The rear shell of a plug-in sensor case is yours. It supports the circuit board, and foam tape or toy-brick pins hold it to whatever it is mounted on, so nothing may stand proud of its back.

Measure from the socket end (x = 0), the middle (y = 0) and the back face (z = 0). The front shell is 32 by 24 with R4 corners and meets yours at z = 2.8. Four ribs of it, 1 by 1, reach down to z = 2 at x = 5.5 and 25, with their outer faces at y = ±10.7. It has a boss at x = 12, y = 0 for a countersunk 2 mm screw, 6 long, with a 3.8 head. The board is 29 by 19 with R2 corners and 0.8 thick, centred in the case, its top flush with the seam; round each brick pin it is cut away 8.6 wide, out to its side. Brick pins pass through holes of 5 at x = 12, y = ±8, and their collars need recesses 6.2 wide and 0.9 deep. A label of 12 by 16 goes at x = 23.

Handled by children, indoors. 20,000 a year.

With the seam at 2.8 and a board 0.8 thick, the board's underside lies at z = 2. The floor is 1.2 thick, so only 0.8 is left for supports: a round pad about the screw and two bars, 1 by 10, near the ends. The screw then clamps the board straight against the pad.

The shell is injection moulded in polycarbonate, which stands up to brick pins, and has 1.5° of draft outside. Its inner wall leaves the front's ribs 0.1 mm, so they locate the halves across; lengthwise the screw's countersunk head does.

The screw's hole is countersunk until the head lies 0.8 below the back, clear of the tape. Recesses of 0.9 sink the pins' collars, and tubes round the two holes close them off from the inside. The label gets a recess 0.1 deep, which keeps its edges from being picked at.

CAD program (FreeCAD, mm):

```python
"""Sensor back."""

import math

import FreeCAD as App
import Part
from FreeCAD import Vector

PLAY = 0.1  # all round the screw, in its hole
RELIEF = 0.5  # from the countersink's rim to the edge of the pad
SENSOR_L = 32
SENSOR_W = 24
SENSOR_R = 4
SENSOR_EDGE = 1
SENSOR_SEAM, SENSOR_DRAFT = 2.8, 1.5
SENSOR_WALL = 1.2
PIN_HOLE_D, PIN_HOLE_X, PIN_HOLE_PITCH = 5, 12, 16  # for toy-brick pins
PIN_RECESS_W, PIN_RECESS_H = 6.2, 0.9
PIN_BOSS_W, PIN_TUBE_D = 8.4, 7.2  # behind a recess, and round a hole
LABEL_L, LABEL_W, LABEL_H, LABEL_X = 12, 16, 0.1, 23
SENSOR_BOARD_T = 0.8
SENSOR_BOARD_L = 29
SENSOR_SCREW_D = 2
SENSOR_SCREW_L = 6
SENSOR_SCREW_HEAD, SENSOR_SINK_D = 3.8, 4.4
SENSOR_SCREW_Z = SENSOR_SEAM + 2 * SENSOR_SCREW_D - SENSOR_SCREW_L  # sunk until two diameters of thread grip
SENSOR_RIB = (1, 1)
GROVE = (10, 7, 5.2, 4, 2)  # HY2.0-4P
DRAFT = 1
CORNER = 0.5


def sensor_outline(z, inset=0):
    r = SENSOR_R - inset
    x0, x1 = inset, SENSOR_L - inset
    y0, y1 = inset - SENSOR_W / 2, SENSOR_W / 2 - inset
    up = Vector(0, 0, 1)
    return Part.Wire([
        Part.makeLine(Vector(x0 + r, y0, z), Vector(x1 - r, y0, z)),
        Part.makeCircle(r, Vector(x1 - r, y0 + r, z), up, 270, 360),
        Part.makeLine(Vector(x1, y0 + r, z), Vector(x1, y1 - r, z)),
        Part.makeCircle(r, Vector(x1 - r, y1 - r, z), up, 0, 90),
        Part.makeLine(Vector(x1 - r, y1, z), Vector(x0 + r, y1, z)),
        Part.makeCircle(r, Vector(x0 + r, y1 - r, z), up, 90, 180),
        Part.makeLine(Vector(x0, y1 - r, z), Vector(x0, y0 + r, z)),
        Part.makeCircle(r, Vector(x0 + r, y0 + r, z), up, 180, 270),
    ])


def sensor_block(inset, depth, taper, radius):
    """A drafted block with a rounded end; depth runs along z from the seam."""
    end_z = SENSOR_SEAM + depth
    end_inset = inset + abs(depth) * math.tan(math.radians(taper))
    block = Part.makeLoft([sensor_outline(SENSOR_SEAM, inset), sensor_outline(end_z, end_inset)], True, True)
    return block.makeFillet(radius, [e for e in block.Edges if abs(e.CenterOfMass.z - end_z) < 1e-4])


def pin_cones(z, diameter, height):
    r = diameter / 2
    end_r = r - abs(height) * math.tan(math.radians(DRAFT / 2))
    way = Vector(0, 0, math.copysign(1, height))
    return [
        Part.makeCone(r, end_r, abs(height), Vector(PIN_HOLE_X, y, z), way)
        for y in (-PIN_HOLE_PITCH / 2, PIN_HOLE_PITCH / 2)
    ]


def pin_lobe(z, width, reach):
    """Round about a pin hole, and open toward the nearer side as far as reach."""
    r, y = width / 2, PIN_HOLE_PITCH / 2
    left, right = PIN_HOLE_X - r, PIN_HOLE_X + r
    return Part.Wire([
        Part.makeCircle(r, Vector(PIN_HOLE_X, y, z), Vector(0, 0, 1), 180, 360),
        Part.makeLine(Vector(right, y, z), Vector(right, reach, z)),
        Part.makeLine(Vector(right, reach, z), Vector(left, reach, z)),
        Part.makeLine(Vector(left, reach, z), Vector(left, y, z)),
    ])


def both_sides(shape):
    return [shape, shape.mirror(Vector(0, 0, 0), Vector(0, 1, 0))]


def sensor_shell(face_z):
    """Half of the case, from the seam to its outer face, with the two pin holes."""
    way = 1 if face_z > SENSOR_SEAM else -1
    depth, floor_z = abs(face_z - SENSOR_SEAM), face_z - way * SENSOR_WALL
    shell = sensor_block(0, way * depth, SENSOR_DRAFT, SENSOR_EDGE)
    shell = shell.cut(sensor_block(SENSOR_WALL, floor_z - SENSOR_SEAM, DRAFT, CORNER))

    reach = (SENSOR_W - SENSOR_WALL) / 2
    draw_in = PIN_RECESS_H * math.tan(math.radians(DRAFT))
    boss = Part.makeLoft([
        pin_lobe(floor_z, PIN_BOSS_W, reach),
        pin_lobe(floor_z - way * PIN_RECESS_H, PIN_BOSS_W - 2 * draw_in, reach - draw_in),
    ], True, True)
    tubes = pin_cones(floor_z, PIN_TUBE_D, SENSOR_SEAM - floor_z)
    shell = shell.multiFuse(both_sides(boss) + tubes).removeSplitter()

    recess = Part.Face(pin_lobe(face_z, PIN_RECESS_W, SENSOR_W)).extrude(Vector(0, 0, -way * PIN_RECESS_H))
    for tool in both_sides(recess) + pin_cones(face_z, PIN_HOLE_D, -way * depth):
        shell = shell.cut(tool)
    return shell


seat = SENSOR_SEAM - SENSOR_BOARD_T
back = sensor_shell(0)
back = back.cut(Part.makeBox(LABEL_L, LABEL_W, LABEL_H, Vector(LABEL_X - LABEL_L / 2, -LABEL_W / 2, 0)))

# The board lies on the screw's boss and two bars
supports = [Part.makeCylinder(SENSOR_SINK_D / 2 + RELIEF, seat - SENSOR_WALL, Vector(PIN_HOLE_X, 0, SENSOR_WALL))]
bar_pitch = SENSOR_BOARD_L - 2 * SENSOR_R
for x in (SENSOR_L / 2 - bar_pitch / 2, SENSOR_L / 2 + bar_pitch / 2):
    corner = Vector(x - SENSOR_RIB[1] / 2, -GROVE[0] / 2, SENSOR_WALL)
    supports.append(Part.makeBox(SENSOR_RIB[1], GROVE[0], seat - SENSOR_WALL, corner))
back = back.multiFuse(supports).removeSplitter()

sink_z = SENSOR_SCREW_Z - (SENSOR_SINK_D - SENSOR_SCREW_HEAD) / 2
hole_r, sink_r = SENSOR_SCREW_D / 2 + PLAY, SENSOR_SINK_D / 2
profile = Part.makePolygon([
    Vector(PIN_HOLE_X, 0, -1),
    Vector(PIN_HOLE_X + sink_r, 0, -1),
    Vector(PIN_HOLE_X + sink_r, 0, sink_z),
    Vector(PIN_HOLE_X + hole_r, 0, sink_z + sink_r - hole_r),
    Vector(PIN_HOLE_X + hole_r, 0, SENSOR_SEAM),
    Vector(PIN_HOLE_X, 0, SENSOR_SEAM),
    Vector(PIN_HOLE_X, 0, -1),
])
screw_hole = Part.Face(profile).revolve(Vector(PIN_HOLE_X, 0, 0), Vector(0, 0, 1), 360)
back = back.cut(screw_hole)

result = back.removeSplitter()
Part.show(result)
```
